The lens of a small FPV camera sticks out at the nose of a quadcopter and hits things first. It needs a guard that leaves the wide-angle view open, above all to the sides. Distances run forward from the camera's tilt axis.

The camera body is 13.4 wide and 12.4 high, and its front face is at 2.0. The lens barrel is 13.2 across from 3.4 to 7.8. Behind it is a neck of 11. The glass bulges out to 8.1. Brackets hold the camera on both flanks, so those aren't available.

The camera tilts inside an opening 15.2 wide at its narrowest. The guard turns with it, mustn't rotate round the lens, and has to come off for cleaning without tools. One per aircraft, 12,000 a year.

The guard is a ring round the barrel, 16.2 across, trimmed to 14.9 wide, which is less than the opening's 15.2. Above and below the lens it reaches 9.4, which is 1.3 mm ahead of the glass. At the sides it falls back to 3.6, which keeps the view open there.

It snaps on. Two barbs, 3 mm wide, catch 0.1 mm behind the barrel, in the space over the neck. Their front edges are bevelled at 45° over their full height, so that a pull spreads the ring. Square barbs would lock against the barrel's back edge, which is square to the pull too, however shallow the catch. The ring is closed and has only 0.1 mm of play round the barrel, so it would also have to stretch to let 0.3 mm pass.

A catch of 0.1 mm passes by bending alone. For the ends of the barbs to clear as well, the ring spreads by about 0.11 at their middle, and its thinner sides come in by about 0.13. The play of 0.1 is too little for that, so the bore is cut 0.1 deeper at the sides, over a height of 6. They then have 0.2 of room and a wall of 0.65.

Spreading the ring, which the jaws stiffen, takes about 2.5 N at each barb, once the PA6 has taken up moisture from the air. On a 45° bevel with a friction of 0.3, the pull is (1 + 0.3) / (1 - 0.3) = 1.9 times as much, so both barbs need 2 x 2.5 x 1.9 = 9.5 N, which a hand can give. Dry from the mould, it is nearly three times that. A fingernail in the recesses behind the upper lip draws the guard off; a pinch from above and below would press the barbs in.

A round ring could turn, so two jaws, 5.6 wide and 1.2 thick, reach 6 mm back over the camera's top and bottom. They stand 12.6 apart on a body 12.4 high. The flanks stay free for the brackets.

The jaws must also pass over the barrel, which is 13.2 across. Flat inside, they would lock 0.3 mm behind it. So they are hollowed to the bore's radius of 6.7, and clear the barrel by 0.1. That leaves 0.8 of wall at their middle, and 0.6 at their tips. Along each edge a flat land about 0.5 wide stays, and keeps the guard square on the camera.

It is moulded in PA6, which flexes enough for the barbs: letting them pass strains it by less than 1%. The bore widens toward the front for release, and the jaws' hollow toward the back, so the mould needs no slides.

CAD program (FreeCAD, mm):

```python
"""Camera bezel. A hood that snaps over the lens barrel; two jaws keep it square on the camera.
From the camera's tilt axis, z runs forward, y up and x to the camera's left."""

import math

import FreeCAD as App
import Part
from FreeCAD import Vector

DRAFT = 1
LEAD_IN = 0.3
CAMERA_H = 12.4
CAMERA_FRONT = 2
LENS_D = 13.2
LENS_FROM = 3.4
BEZEL_D, BEZEL_PLAY = 16.2, 0.1
JAW_W, JAW_T, JAW_END, BARB, BARB_W = 5.6, 1.2, -4, 0.1, 3  # jaws over and under the camera, barbs behind its lens barrel
SIDE_ROOM, SIDE_ROOM_H = 0.1, 6  # the bore is so much deeper at its sides, which come in as the barbs spread
BEZEL_NOTCH_X, BEZEL_NOTCH_TO, BEZEL_NOTCH_DEPTH = (2.9, 6), 4.5, 0.5
BEZEL_LIP = [(0, 9.4), (3.6, 9.4), (6, 6.6), (7.45, 3.6), (7.45, 0), (0, 0)]  # x, z


def both_sides(half):
    """A symmetric outline from its left half."""
    return [*half, *((-x, y) for x, y in reversed(half) if x)]


def lean(length, draft=DRAFT):
    """How far a drafted wall comes in over a length."""
    return length * math.tan(math.radians(draft))


def drafted_box(x, y, z, draft=DRAFT):
    """A box between pairs of x, y and z, whose sides come in from the first z to the second."""
    sections = []
    for height, inset in ((z[0], 0), (z[1], lean(abs(z[1] - z[0]), draft))):
        x0, x1 = x[0] + inset, x[1] - inset
        y0, y1 = y[0] + inset, y[1] - inset
        corners = [(x0, y0), (x1, y0), (x1, y1), (x0, y1), (x0, y0)]
        sections.append(Part.makePolygon([Vector(a, b, height) for a, b in corners]))
    return Part.makeLoft(sections, True, True)


def bezel_notches():
    """Two recesses in the back of the hood's upper lip."""
    x0, x1 = BEZEL_NOTCH_X
    z = (CAMERA_FRONT, BEZEL_NOTCH_TO)
    depth = BEZEL_NOTCH_TO - CAMERA_FRONT
    radius = BEZEL_D / 2 - BEZEL_NOTCH_DEPTH
    core = Part.makeCone(radius, radius + lean(depth), depth, Vector(0, 0, CAMERA_FRONT))
    return [drafted_box(x, (0, BEZEL_D / 2), z).cut(core) for x in ((x0, x1), (-x1, -x0))]


bore, front = LENS_D / 2 + BEZEL_PLAY, BEZEL_LIP[0][1]
base = Vector(0, 0, CAMERA_FRONT)

bezel = Part.makeCone(BEZEL_D / 2, BEZEL_D / 2 - 0.2, front - CAMERA_FRONT, base)
bezel = bezel.makeChamfer(LEAD_IN, [e for e in bezel.Edges if abs(e.CenterOfMass.z - front) < 0.01])
lip = [Vector(x, -BEZEL_D, z) for x, z in both_sides(BEZEL_LIP[1:-1])]
bezel = bezel.common(Part.Face(Part.makePolygon(lip + lip[:1])).extrude(Vector(0, 2 * BEZEL_D, 0)))
for notch in bezel_notches():
    bezel = bezel.cut(notch)
bezel = bezel.cut(Part.makeCone(bore, bore + 2 * BEZEL_PLAY, front - CAMERA_FRONT, base))
side = bore + SIDE_ROOM
bezel = bezel.cut(drafted_box((-side, side), (-SIDE_ROOM_H / 2, SIDE_ROOM_H / 2), (CAMERA_FRONT, front), -DRAFT))

rise = LENS_FROM - CAMERA_FRONT
barbs = Part.makeCylinder(bore + BARB, rise, base)
barbs = barbs.cut(Part.makeCylinder(LENS_D / 2 - BARB, rise, base))
barbs = barbs.common(Part.makeBox(BARB_W, BEZEL_D, rise, Vector(-BARB_W / 2, -BEZEL_D / 2, CAMERA_FRONT)))
# bevels the barbs' front edges at 45 degrees, so that a pull spreads the ring
barbs = barbs.cut(Part.makeCone(bore - rise, bore, rise, base))

jaw_l = CAMERA_FRONT - JAW_END
jaw_z = (CAMERA_FRONT, JAW_END)
inner = CAMERA_H / 2 + BEZEL_PLAY
outer = inner + JAW_T
jaws = drafted_box((-JAW_W / 2, JAW_W / 2), (-outer, outer), jaw_z)
jaws = jaws.common(Part.makeCone(outer + 0.4, outer + 0.4 - lean(jaw_l), jaw_l, base, Vector(0, 0, -1)))
jaws = jaws.cut(drafted_box((-BEZEL_D / 2, BEZEL_D / 2), (-inner, inner), jaw_z, -DRAFT))
# hollows the jaws, so that they pass over the lens barrel
jaws = jaws.cut(Part.makeCone(bore + BEZEL_PLAY, bore, jaw_l, Vector(0, 0, JAW_END)))

result = bezel.fuse(barbs).fuse(jaws).removeSplitter()
Part.show(result)
```
